- Common mount for the two cameras with which a site robot measures its distance to markers some 3 m away.
- Mates behind with an upright frame web, 506 wide, its top edge 29 above the cameras' axis. Datum: web face, midway between the cameras, on their axis.
- In the web, on that axis: M4 threads at ±70 and 5 mm dowel holes at ±45.
- Cameras: centred at ±116, 29 x 29 and 54 long with lens; two M3 threads in the back, 10 either side of centre, 7 deep.
- Lens fronts must lie 60 to 63 ahead of the web.
- After the mount is taken off and refitted, alignment should return closely.
- Vibration from rough floors; stray light near the lenses is unwelcome.
- Yearly need: 100.

What counts here is the angle between the cameras. An error of 0.1 degree, 0.00175 rad, shifts a marker at 3 m by 3² / 0.232 x 0.00175 = 0.07 m. Two separate mounts on a welded web could each lean by that much, so both cameras sit on one flat bar.

It is milled from 6061 flat bar, 280 x 40 x 8 mm, with camera and dowel holes made in one clamping. The 8 mm puts the lens fronts 62 mm ahead of the web.

Cameras are screwed on from behind. Counterbores of 6.5 x 4 mm sink the M3 heads below the back, so the bar lies flat on the web, and leave 4 mm under the heads. An M3 x 8 then reaches 4 mm into the camera.

Dowel holes of 4.98 mm grip their pins, which bring the bar back to its place; the M4 holes have clearance. Black anodising cuts reflections.

CAD program (CadQuery, mm):

```python
"""Camera bar. Its back, at Z = 0, lies on the front web."""

import cadquery as cq

CLEAR = {3: 3.4, 4: 4.5, 5: 5.5, 6: 6.6, 8: 9, 10: 11, 12: 13, 20: 21}  # clearance holes, ISO 273
FRAME_SCREW = 4  # M4 screws hold the bar to the web
EYE_X = 117
BAR_L, BAR_H, BAR_T, BAR_R, BAR_SCREWS, BAR_DOWELS = 280, 40, 8, 4, (-70, 70), (-45, 45)
BAR_SINK = (6.5, 4)
DOWEL_SEAT = 4.98
CAMERA_X = EYE_X - 1
CAMERA_HOLES = (-10, 10)


def camera_screws():
    return [(s * CAMERA_X + x, 0) for s in (1, -1) for x in CAMERA_HOLES]


bar = (
    cq.Workplane("XY")
    .rect(BAR_L, BAR_H)
    .extrude(-BAR_T)
    .edges("|Z")
    .fillet(BAR_R)
    .faces(">Z")
    .workplane(origin=(0, 0, 0))
    .pushPoints(camera_screws())
    .cboreHole(CLEAR[3], BAR_SINK[0], BAR_SINK[1])
)
for d, places in ((CLEAR[FRAME_SCREW], BAR_SCREWS), (DOWEL_SEAT, BAR_DOWELS)):
    bar = (
        bar.faces(">Z")
        .workplane(origin=(0, 0, 0))
        .pushPoints([(x, 0) for x in places])
        .hole(d)
    )

result = bar
```
